- Carries the electronics at the front of a spraying drone, and the plastic hood over them.
- Datum: midpoint of the four M6 screws, in the tray's rear plane; x across, z up, forward is away from the frame.
- Frame: flat flanges behind, with M6 screws at x ±136, z ±21. Two button heads, 9.5 mm across, stand up to 1 mm through the rear plane at x ±12, z -21.
- Circuit boards: M3 at x ±42, z +25 and -21. Flight controller: M3 at x ±58, z +76. Two modules: M3 at x ±72 and ±122, z +70.
- Cables pass from front to back at x 65 to 122 on each side, z -15 to +47.
- Hood: inner side faces at x ±160.4, 19 mm forward, z +6. They widen 0.26 mm per mm upward and close 0.19 mm per mm forward. Floor at z -32; roof +115 to x ±110, then down to +70 at ±180.
- Load: about 1 kg of equipment, landings at 3 g.
- 1,000 a year, damp.

Nearly everything bolts to one plane, so a flat sheet does most of the work. I use 5052-H32, which bends without cracking and stands damp, 3 mm thick: an M3 thread gets six turns directly in the sheet, with no nuts behind it.

The hood's sides lean both ways. I fold a tab at each end, along a sloping line and through about 100 degrees, so that it lies flat against the hood's inside. Each tab is 24 mm deep and has two M3 threads, far enough apart to hold the hood's angle.

Two windows of 63 x 67 mm pass the cables and leave a middle web under the boards. Two 11 mm holes clear the button heads, so the tray lies flat on the flanges. The top corners are cut off under the hood's sloping roof. One laser cut and two bends finish the form; the threads are tapped before powder coating and plugged during it, as the coat would fill an M3 thread.

CAD program (CadQuery, mm):

```python
"""Tray.

The brief's datum lies at (0, 570, 0): x runs across, y is the brief's z plus 570, and z points forward.
TRAY_Y and the corners of the hood are in the drone's own axes: x across, y to the rear, z up.
"""

import math
import cadquery as cq

ARM_Z = 570
CLEAR = {2: 2.4, 3: 3.4, 4: 4.5, 5: 5.5, 6: 6.6, 8: 9}
BOLT_Z = 21
CROSS_BOLTS = (176, 136)
YOKE_BOLT = 12
HOOD_RIM_Y = -251.5
HOOD_WALL = 2.5
HOOD_TEMPLE, HOOD_CHEEK, HOOD_JAW = (184, HOOD_RIM_Y, 643), (163, -316, 609), (149, -293, 539)
TRAY_Y, TRAY_T, TRAY_Z, TRAY_WINDOW, TAB_Z, TAB_SCREWS, TAB_L = -251, 3, (539, 672), (93.5, 586.5, 63, 67, 6), (549, 603), ((13, 12), (15, 44)), 24
BOARD_Z = 572
BOARD_BOLTS = (42, 23)
CONTROLLER_Z, CONTROLLER_BOLT, MODULE_AT, MODULE_BOLT = 646, 58, (97, 640), 25


def four(x, y):
    return [(x, y), (-x, y), (-x, -y), (x, -y)]


def both(*values):
    return [sign * v for v in values for sign in (1, -1)]


def facet(a, b, c):
    """The facet through three corners, which run anticlockwise as seen from outside."""
    return a, (cq.Vector(b) - cq.Vector(a)).cross(cq.Vector(c) - cq.Vector(a))


HOOD_SIDE = facet(HOOD_JAW, HOOD_TEMPLE, HOOD_CHEEK)

# Its two tabs are folded to lie against the hood's sides.
point, way = cq.Vector(HOOD_SIDE[0]), HOOD_SIDE[1].normalized()
angle = 90 - math.degrees(math.asin(way.y))
axis_y = TRAY_Y - 2 * TRAY_T
edge = [((point.dot(way) - HOOD_WALL - 2 * TRAY_T - way.y * axis_y - way.z * z) / way.x, z) for z in TAB_Z]
width = math.dist(*edge)

right = [
    (CROSS_BOLTS[1] + 7, TRAY_Z[0]),
    (edge[0][0] - 1, TAB_Z[0] - 2),
    *edge,
    (edge[1][0] - 1, TAB_Z[1] + 3),
    (edge[1][0] - 6, 640),
    (110, TRAY_Z[1]),
]
middle, height, wide, high, r = TRAY_WINDOW
threads = (
    [(x, BOARD_Z + z) for x, z in four(*BOARD_BOLTS)]
    + [(x, CONTROLLER_Z) for x in both(CONTROLLER_BOLT)]
    + [(x, MODULE_AT[1]) for x in both(MODULE_AT[0] - MODULE_BOLT, MODULE_AT[0] + MODULE_BOLT)]
)

windows = (
    cq.Workplane("XY")
    .pushPoints([(x, height) for x in both(middle)])
    .rect(wide, high)
    .extrude(TRAY_T)
    .edges("|Z")
    .fillet(r)
)

sheet = (
    cq.Workplane("XY")
    .polyline(right + [(-x, z) for x, z in reversed(right)])
    .close()
    .extrude(TRAY_T)
    .edges("|Z")
    .filter(lambda e: e.Center().y > 620)
    .fillet(6)
    .edges("|Z and <Y")
    .fillet(3)
    .cut(windows)
    .pushPoints(threads)
    .circle(3 / 2)
    .cutThruAll()
    .pushPoints([(x, ARM_Z + z) for x, z in four(CROSS_BOLTS[1], BOLT_Z)])
    .circle(CLEAR[6] / 2)
    .cutThruAll()
    .pushPoints([(x, ARM_Z - BOLT_Z) for x in both(YOKE_BOLT)])
    .circle(11 / 2)
    .cutThruAll()
)

# A tab with its fold along y; the bend's inner radius is TRAY_T
lift = 2 * TRAY_T
bend = (
    cq.Workplane("YZ")
    .rect(width, TRAY_T, centered=False)
    .revolve(angle, (width, lift), (0, lift))
)
flange = (
    cq.Workplane("XY")
    .rect(TAB_L, width, centered=False)
    .extrude(TRAY_T)
    .edges("|Z and >X")
    .fillet(5)
    .pushPoints(TAB_SCREWS)
    .circle(3 / 2)
    .cutThruAll()
    .rotate((0, width, lift), (0, 0, lift), angle)
)
slant = math.degrees(math.atan2(edge[1][0] - edge[0][0], edge[1][1] - edge[0][1]))
tab = (
    bend.union(flange)
    .rotate((0, 0, 0), (0, 0, 1), -slant)
    .translate((edge[0][0], edge[0][1], 0))
)

result = sheet.union(tab).union(tab.mirror("YZ"))
```
